- Lines one side of the slot in a split carbon heel spring, so that the two halves don't rub each other and the sock stays out.
- Datum: slot centreline, on the spring's upper face.
- Slot: 2 mm wide. An identical piece lines the other side, turned half round, and the two must not bind as the halves bend separately.
- Spring: upper face curved to a 104 mm radius. Its thickness falls from 4.8 to 4.3 mm over 15 mm of length. Each half reaches about 25 mm from the centreline.
- Floor: 14.7 mm below the datum, with no weight on the foot. The spring slopes 12° down towards the heel here.
- It is slid in along the slot from the heel end, then glued.
- Sweat, grit and constant flexing.
- 3,000 pieces a year.

Each piece is a channel on its side: a web in the slot and a flange above and below the spring. The web is 0.8 mm thick and stands 0.2 mm off the centreline, so two pieces leave 0.4 mm between them and the halves move freely.

The groove is 4.2 mm high, a little under the spring's thinnest place, so it pinches the spring's edge along its whole length. It doesn't hold the flanges down, though, because the thin web acts as a hinge. At the middle the spring is 4.6 mm thick, 0.2 mm too much for each flange; over 0.8 mm of web and 18.5 mm of flange, that swings the outer edges nearly 5 mm off the spring. Tape the flanges shut round the spring's outer edge until the glue has set; a newton or so closes each. The groove's faces follow the 104 mm curve. That curve is the same in both directions, so one shape serves either side when turned.

The piece is 15 mm long and reaches 19.5 mm from the centreline. The upper flange is 3 mm thick and the lower one 4.8 mm at the middle, which leaves 4.3 mm to the floor under the rear corner with no weight on the foot, and less as the spring bends.

TPU stands up to abrasion and flexing. At 3,000 a year, injection moulding forms the thin web and the groove in one shot.

The model, in OpenSCAD:

```openscad
// Heel divider. One half of the divider: its web lines the heel's slot, and its flanges hug one half of the plate.
//
// The heel plate is the split spring. Two screws at the forefoot clamp it under another spring, the outer leaf, and its upper face is drawn from there.

$fn = 720;

SLOT_W = 2;
HEEL_TOP_R = 104;       // the heel plate's upper face, along the divider
DIVIDER_L = 15;
DIVIDER_W = 39;
DIVIDER_H = 12;
DIVIDER_TOP_T = 3;
DIVIDER_GROOVE = 4.2;   // a little under the heel plate's thickness, so that it grips
DIVIDER_GAP = 0.4;      // between its two halves, which lets the heel's halves bend apart

// The heel plate's curve, with the middle of its upper face at the origin.
module groove() {
    translate([0, SLOT_W / 2, -HEEL_TOP_R])
        rotate([-90, 0, 0])
            linear_extrude(DIVIDER_W)
                difference() {
                    circle(HEEL_TOP_R);
                    circle(HEEL_TOP_R - DIVIDER_GROOVE);
                }
}

difference() {
    translate([-DIVIDER_L / 2, DIVIDER_GAP / 2, DIVIDER_TOP_T - DIVIDER_H])
        cube([DIVIDER_L, (DIVIDER_W - DIVIDER_GAP) / 2, DIVIDER_H]);
    groove();
}
```
